- Gives a flat, sealed seat to a motor controller's heat sink in the curved underside of a drone.
- Datum: centre of the seat's outer face, y forward along the body.
- Skin: ASA, 1.2 mm, doubly curved (surface supplied), with an opening of 38.3 × 84.3 mm, corners 7.5, measured parallel to the shell's parting plane and cut square to it. The skin rises towards the tail by 18° from that plane, so along the seat's face the opening is 88.8 mm long.
- Heat sink: flat base of 34 × 80 mm, 2 mm thick, held by two M2.5 × 8 screws at y ±37, removed for service. Their threaded inserts, 4 mm long, need 3.5 mm holes.
- Controller under the sink: 26 × 54 mm, reaching 12 mm inside.
- Foam gasket: 32 × 67 mm outside, 27 × 62 inside, 1.5 mm thick, to be squeezed by about 30%.
- Carries well under 1 kg; spray, dust, −10 to 45 °C, a warm sink.
- 200 a year.

The seat's face has to be flat and the lap round it has to follow a double curve. Cutting that from sheet is impossible, and a mould does not pay at 200 a year. I print it in ASA on its flat back, without supports: nothing overhangs by more than the 18° lean of the end walls. ASA bonds to the skin and stands weather and a warm sink.

The body fills the skin's opening at 38 × 84 mm, measured as the opening is, which makes its sloping face 88.5 mm long. A 5 mm lap behind the skin takes the glue. Its depth is limited to 6 mm.

The window is 27 × 62 mm, which passes the controller. Round it lies a recess of 32.3 × 67.3 mm, 1.05 mm deep. With the sink screwed down flat, the 1.5 mm gasket is squeezed by 30% and the screws cannot crush it further.

The screws will be undone in service, so they go into metal inserts. Their 3.5 mm holes lie outside the gasket, with 1.6 mm of wall between. Right through the 6 mm seat, they would let water follow the threads past the gasket into the body, so they end 5 mm deep, on a floor of 1 mm. M2.5 × 8 screws would reach 6 mm and break through that floor. I therefore ask the heat sink's designer for M2.5 × 6 instead: through the sink's 2 mm base they reach 4 mm, the full length of the inserts.

The part in build123d (millimetres):

```python
"""Sink seat. Holds the pusher's controller in the keel, with its fins in the airstream."""

import math
from functools import cache
from typing import NamedTuple
from build123d import *

GLUE = 0.1
SEAM = 0.085  # half the bond line between two half shells
SKIRT = 8  # how far a forming tool runs on past the parting
DRAFT = 0.03  # slope of a shell's sides at the parting
POD_CAGE = (
    (3, 14, 14, 14, 2, 2), (6, 21, 20, 20, 2, 2), (17, 35, 31, 30, 2, 2), (52, 56, 48, 46, 2.1, 2.1),
    (125, 77, 73, 69, 2.2, 2.3), (220, 88, 91, 85, 2.3, 2.6), (320, 89, 101, 92, 2.6, 2.9), (430, 90, 104, 95, 3.2, 3),
    (540, 90, 99, 98, 3.5, 3), (640, 90, 87, 100, 3.4, 3), (725, 88, 72, 93, 3.1, 2.8), (790, 70, 58, 68, 2.7, 2.5),
    (860, 49, 44, 46, 2.3, 2.2), (920, 30, 29, 29, 2, 2))
POD_WALL = 1.2
NOSE_Z, POD_RISE = 220, 2  # the parting rises aft by this angle
POD = Pos(0, 0, NOSE_Z) * Rot(POD_RISE, 0, 0)
POD_CONTROLLER_Y = 810
SEAT = (38, 84, 6)
SEAT_CORNER = 7.5
SEAT_LAP = 5
INSERT = (3.5, 2.5, 4)
INSERT_HOLE_DEPTH = 5  # blind, so that no water follows the screws inside


class Gasket(NamedTuple):
    width: float  # of its opening
    length: float
    rim: float
    thick: float


SINK_GASKET = Gasket(27, 62, 2.5, 1.5)
BOOM_CAGE = (
    (108, 2, 2, 2, 2, 2), (108.5, 11, 11, 9, 2.2, 2), (115, 24, 23, 17, 2.6, 2.2), (136, 35, 27, 22, 3, 2.4),
    (185, 35, 27, 23, 3, 2.4), (235, 28, 26, 23, 3, 2.4), *((y, 27, 26, 23, 3, 2.4) for y in (290, 360, 450, 560, 670, 760, 830)),
    (880, 32, 27, 23, 3, 2.4), (925, 35, 27, 23, 3, 2.4), (965, 27, 25, 20, 2.7, 2.3),
    *((y, 13.8, 13.8, 13.8, 2, 2) for y in (1000, 1016, 1026, 1034)))
BOOM_WALL = 1
SINK_SCREWS = 74
CONTROLLER_WINDOW = SINK_GASKET[:2]
SINK_SEAT_DEPTH = BOOM_WALL + 0.05  # from a heat sink down to its gasket's seat


def cage_row(cage, t):
    """The section at t (0 to 1) of the cubic B-spline that a cage of control sections spans."""
    spans = len(cage) - 3
    knots = [0] * 3 + [k / spans for k in range(spans + 1)] + [1] * 3
    first = min(int(t * spans), spans - 1)
    rows = [list(row) for row in cage[first:first + 4]]
    for level in (1, 2, 3):
        for j in range(3, level - 1, -1):
            share = (t - knots[first + j]) / (knots[first + j + 4 - level] - knots[first + j])
            rows[j] = [a + (b - a) * share for a, b in zip(rows[j - 1], rows[j])]
    return rows[3]


def solve(rising, value):
    """Where between 0 and 1 a rising function has this value."""
    low, high = 0, 1
    for _ in range(36):
        t = (low + high) / 2
        low, high = (t, high) if rising(t) < value else (low, t)
    return t


def cage_at(cage, station):
    return solve(lambda t: cage_row(cage, t)[0], station)


def lines(*points):
    return [Edge.make_line(a, b) for a, b in zip(points, points[1:])]


def hull_ring(cage, t, side, inset, slide=False):
    """Points round the upper (1) or lower (-1) half of a section, inset square to the surface; slide lets it move along y into a closed nose."""
    def ring(at):
        y, half, up, down, n_up, n_down = cage_row(cage, at)
        high, n = (up, n_up) if side > 0 else (down, n_down)
        for k in range(17):
            c, s = math.cos(k * math.pi / 16), abs(math.sin(k * math.pi / 16))
            r = (abs(c) ** n + s ** n) ** (-1 / n)
            yield Vector((half - DRAFT * high * r * s) * r * c, y, high * r * s), Vector(math.copysign(abs(c) ** (n - 1), c) / half, 0, s ** (n - 1) / high).normalized()

    here = list(ring(t))
    slopes = [(b - a).dot(normal) / (b.Y - a.Y) for (a, normal), (b, _) in zip(here, ring(t + 1e-5))]
    mean = sum(slopes) / len(slopes)
    shift = slide * inset * mean / math.hypot(1, mean)
    points = [p + normal * (shift * s - inset * math.hypot(1, s)) for (p, normal), s in zip(here, slopes)]
    return [Vector(p.X, p.Y + shift, side * (p.Z + SEAM * (cage is POD_CAGE))) for p in points]


def arch(points, across):
    """The curve through half a section, which leaves and meets the parting with its draft."""
    step, lean = (points[1] - points[0]).length, Vector(-math.copysign(DRAFT, points[0].X), 0, 0)
    return Edge.make_spline(points, [(lean + Vector(across) * way) * step for way in (1, -1)], parameters=list(range(len(points))), scale=False)


def stations(cage, per_span=3):
    count = per_span * (len(cage) - 3)
    return [k / count for k in range(count + 1)]


@cache
def hull(cage, side, inset, skirt):
    """Half of the pod or of a boom as a solid, which runs past the parting by a drafted skirt."""
    sections = []
    for t in stations(cage):
        points = hull_ring(cage, t, side, inset, slide=cage is BOOM_CAGE)
        foot = [p + Vector(math.copysign(0.06 * skirt, p.X), 0, -side * skirt) for p in (points[-1], points[0])]
        sections.append(Wire([arch(points, (0, 0, side)), *lines(points[-1], *foot, points[0])]))
    if cage is POD_CAGE:
        return Solid.make_loft(sections)
    nose, middle, tail = (Solid.make_loft(run) for run in (sections[:13], sections[12:37], sections[36:]))
    return nose.fuse(middle, tail, glue=True)


def pod_point(x, y, side, inset=0.0):
    edge = arch(hull_ring(POD_CAGE, cage_at(POD_CAGE, y), side, inset), (0, 0, side))
    return edge @ solve(lambda t: -(edge @ t).X, -x)


@cache
def on_pod(y, side, x=0.0):
    """A place on the pod's back (1) or keel (-1), with z pointing out."""
    at, across, along = (pod_point(x + dx, y + dy, side) for dx, dy in ((0, 0), (0.05, 0), (0, 0.05)))
    return POD * Plane(at, x_dir=across - at, z_dir=(across - at).cross(along - at) * side).location


def slab(x, y, z):
    """A box from its limits along each axis."""
    return Solid.make_box(x[1] - x[0], y[1] - y[0], z[1] - z[0], Plane((x[0], y[0], z[0])))


def keel_sink_place():
    return on_pod(POD_CONTROLLER_Y, -1) * Pos(0, 0, 0.2)


def windows(*outlines):
    """A sketch of rounded windows."""
    with BuildSketch() as sketch:
        for middle, width, length, radius in outlines:
            with Locations(middle):
                if width == length == 2 * radius:
                    Circle(radius)
                elif radius:
                    RectangleRounded(width, length, radius)
                else:
                    Rectangle(width, length)
    return sketch.sketch


def round_window(middle, d):
    return middle, d, d, d / 2


def gasket_room(gasket, middle=(0, 0), play=0.15):
    """The window that a gasket lies in."""
    out = gasket.rim + play
    return middle, gasket.width + 2 * out, gasket.length + 2 * out, 1 + out


face = POD.inverse() * keel_sink_place()
with BuildPart() as seat:
    extrude(windows(((0, POD_CONTROLLER_Y), SEAT[0] + 2 * SEAT_LAP, SEAT[1] + 2 * SEAT_LAP, 6)), amount=-100)
    add(hull(POD_CAGE, -1, POD_WALL + GLUE, SKIRT), mode=Mode.INTERSECT)
    extrude(windows(((0, POD_CONTROLLER_Y), *SEAT[:2], SEAT_CORNER)), amount=-100)
    add(face * slab((-50, 50), (-80, 80), (-SEAT[2], 0)), mode=Mode.INTERSECT)
    extrude(face * windows(((0, 0), *CONTROLLER_WINDOW, 2)), amount=10, both=True, mode=Mode.SUBTRACT)
    extrude(face * windows(*[round_window((0, way * SINK_SCREWS / 2), INSERT[0]) for way in (1, -1)]),
            amount=INSERT_HOLE_DEPTH, both=True, mode=Mode.SUBTRACT)
    extrude(face * windows(gasket_room(SINK_GASKET)), amount=SINK_SEAT_DEPTH, both=True, mode=Mode.SUBTRACT)

result = seat.part.transform_shape(Plane(face).forward_transform)
```
